A motor's power lead must not be pushed into its cap or twisted there. The cap's front wall already takes the pull; this part takes the rest, up to 50 N of push.

Datum: the lead's axis at the front wall's inner face, z inward, y up.
- On the lead: a rubber flange, 9.6 across, to z = 0.8, then a brass hexagon, 9.6 across flats, from 0.8 to 1.8, with one flat down. Behind it an 8.2 mm barrel continues.
- In the cap: two ribs with their front at z = 3.09 level with the axis, further than 6 mm from the axis on each side. The room is about 20 mm wide, and its roof is 5.2 above the axis. Draft narrows the gap toward the roof: there the front wall's inner face is at z = 0.14 and the ribs' front at 3.05.
- Below: a rubber gasket, 1 mm thick, closes the room. The cap's rim and ribs squeeze it to 0.8; between them, under the part, its face stands at y = −5.4.

The part goes in from below once the lead is drawn tight, and has to stay there without screws. 50,000 a year, 98 C.

Since it enters from below with the lead in place, the part is a plate with a slot open at the top, which straddles the barrel. The slot is 8.4 wide, 0.1 clear of the barrel each side.

In its front face is a seat for the hexagon, 9.7 across flats. The two sloping lower flats fit with 0.05 of play and stop the twist; above the axis the sides run straight up, so the flange can enter. Behind the seat 1.2 mm of wall remains. A push goes from the flange through that wall to the cap's ribs, about 25 N each side. The plate is 18.4 wide, so it overlaps each rib by 3.2 mm.

Front to back it is 2.85 mm. At the axis that leaves 0.15 of play in front and 0.09 behind, but at its upper edge the cap's draft leaves less than 0.1 in all, so 2.85 is the most it may measure. It needs no fastener, because the gasket presses 0.1 against its lower edge, at y = −5.5, and shuts it in.

It is moulded in PBT-GF30, which stays stiff at 98 C. The mould opens along the lead, so slot and seat need no slide.

The part in build123d (millimetres):

```python
"""Power keeper."""

import math
from build123d import *

FRAME = 80
POWER = dict(at=91, seat=FRAME / 2, front=-16, back=9.5, width=24, height=13.5, slope=3, screw_y=9, screw_z=8.5, screw_l=12, cable=7, collar=3, crimp=6, window=(0.3, 6.7, 8.4))
CAP_WALL = 1.9
CAP_DRAFT = 1.5
CAP_NOTCH = 5.4
CABLE_Z = 6.4
GASKET_ROOM = 0.8
GROMMET_FLANGE_T = 0.8
FERRULE_WALL, FERRULE_FLANGE, FERRULE_FLANGE_T = 0.6, 1.3, 1
KEEPER_WALL = 1.2
KEEPER_PLAY = 0.1
KEEPER_TO = GROMMET_FLANGE_T + FERRULE_FLANGE_T + KEEPER_WALL


def tan(degrees):
    return math.tan(math.radians(degrees))


def polar(radius, degrees):
    return radius * math.cos(math.radians(degrees)), radius * math.sin(math.radians(degrees))


def outline(*corners, plane=Plane.XZ):
    """A closed outline on the given plane, through (a, b) or (a, b, corner radius)."""
    with BuildSketch() as flat:
        with BuildLine():
            Polyline(*[c[:2] for c in corners], close=True)
        make_face()
        for a, b, radius in (c for c in corners if len(c) == 3):
            fillet(flat.vertices().sort_by_distance((a, b, 0))[0], radius)
    return plane * flat.sketch


def screw_pockets(outlet, width, z):
    with BuildSketch(Plane.XY.offset(z)) as pockets:
        with Locations(*[(0, side * (outlet["screw_y"] + 3)) for side in (-1, 1)]):
            SlotCenterToCenter(6, width, rotation=90)
    return pockets.sketch


def wall_inside(outlet):
    return outlet["front"] + CAP_WALL + CABLE_Z * tan(CAP_DRAFT)


outlet = POWER

half, low, high = outlet["width"] / 2 - CAP_WALL - 0.9, GASKET_ROOM + KEEPER_PLAY - CABLE_Z, outlet["height"] - CAP_WALL - 0.3 - CABLE_Z
barrel, flat = outlet["cable"] / 2 + FERRULE_WALL + KEEPER_PLAY, outlet["cable"] / 2 + FERRULE_FLANGE + KEEPER_PLAY / 2
corner, front, bosses = flat / polar(1, 30)[0], 1.5 * KEEPER_PLAY, CAP_NOTCH + 2.3
seat = [(corner, FRAME), (corner, 0), (corner / 2, -flat), (corner / 2, -FRAME)]
with BuildPart() as part:
    with BuildSketch(Plane.XY.offset(front)):
        with Locations((0, (low + high) / 2)):
            RectangleRounded(2 * half, high - low, 0.5)
        with Locations((0, outlet["height"] / 2)):
            SlotCenterToCenter(outlet["height"], 2 * barrel, rotation=90, mode=Mode.SUBTRACT)
    extrude(amount=KEEPER_TO - front)
    extrude(outline(*seat, *[(-x, y) for x, y in reversed(seat)], plane=Plane.XY), amount=KEEPER_TO - KEEPER_WALL, dir=(0, 0, 1), mode=Mode.SUBTRACT)
    extrude(Plane((0, 0, -wall_inside(outlet)), x_dir=(0, 0, 1), z_dir=(0, 1, 0)) * screw_pockets(outlet, bosses, 0), amount=FRAME, both=True, mode=Mode.SUBTRACT)

result = part.part
```
